Nine of these stand between the two discs of a vacuum cleaner's fan and throw the air outward. At 100,000 machines a year, that makes 900,000.

- The discs are 9 mm apart. One is 1 mm thick, the other 0.8 mm, both of aluminium.
- Each disc has four slots per vane, 0.9 mm wide and 3.4 mm long with round ends. They follow an arc of 52 mm radius at 15° steps. The arc's centre is 35 mm from the shaft's axis.
- The slots' middles are 32.6, 41.7, 50.6 and 59.0 mm from the shaft's axis.
- The vane must stay between radii 26 and 62 mm, clear of the intake's rounded edge and inside the discs' rim.
- It turns at 28,000 rpm in damp air that may carry fine dust.
- The vane is also what holds the two discs together.

Its own weight at speed is the load. The vane weighs about 1 g with its centre 44 mm from the axis, so it pulls outward with some 370 N. Shared by eight tabs of 2.7 × 0.8 mm, that is about 21 MPa in shear. If all of it bent the vane across the 9 mm gap, the stress would be near 80 MPa. Aluminium 5052-H32, 0.8 mm thick, carries both.

The vane is a strip curved to 52 mm radius over 55°, about 50 mm long, reaching from radius 29 to 61.5 mm. It is cut and curved in a progressive die, which suits 900,000 a year.

Four tabs on each edge pass through the discs. Their ends are then staked into heads 0.5 mm high that spread 0.4 mm to each side and 0.36 mm at each end. They lap the slots' long sides by 0.35 mm, which is what holds; the round ends are only just covered. This fixes the vane and ties the discs together without screws or welds.

The model, in FreeCAD:

```python
"""Impeller vane.

The origin is the centre of the vane's arc, 35 mm from the shaft's axis.
The 0.8 mm disc lies under z = 0 and the 1 mm disc on top; the end at 0 degrees is the one nearer the shaft.
"""

import FreeCAD as App
import Part
from FreeCAD import Vector

DISC_T = 1
BLADE_T = 0.8
BLADE_H = 9
BLADE_R = 52
BLADE_ARC = 55
STAKES = (6, 21, 36, 51)
STAKE_ARC = 3
STAKE_H = 0.5


def blade_arc(middle, arc, z, high, grow=0):
    """A length of the blade's curve, standing on z."""
    base = Vector(0, 0, z)
    up = Vector(0, 0, 1)
    outer = Part.makeCylinder(BLADE_R + BLADE_T / 2 + grow, high, base)
    inner = Part.makeCylinder(BLADE_R - BLADE_T / 2 - grow, high, base)
    sector = Part.makeCylinder(2 * BLADE_R, high, base, up, arc + 2 * grow)
    sector.rotate(Vector(0, 0, 0), up, middle - arc / 2 - grow)
    return outer.cut(inner).common(sector)


blade = blade_arc(BLADE_ARC / 2, BLADE_ARC, 0, BLADE_H)
stakes = []
for z, high, grow in ((-BLADE_T, BLADE_T + BLADE_H + DISC_T, 0), (-BLADE_T - STAKE_H, STAKE_H, 0.4), (BLADE_H + DISC_T, STAKE_H, 0.4)):
    for a in STAKES:  # tabs and their staked heads
        stakes.append(blade_arc(a, STAKE_ARC, z, high, grow))

result = blade.multiFuse(stakes).removeSplitter()
Part.show(result)
```
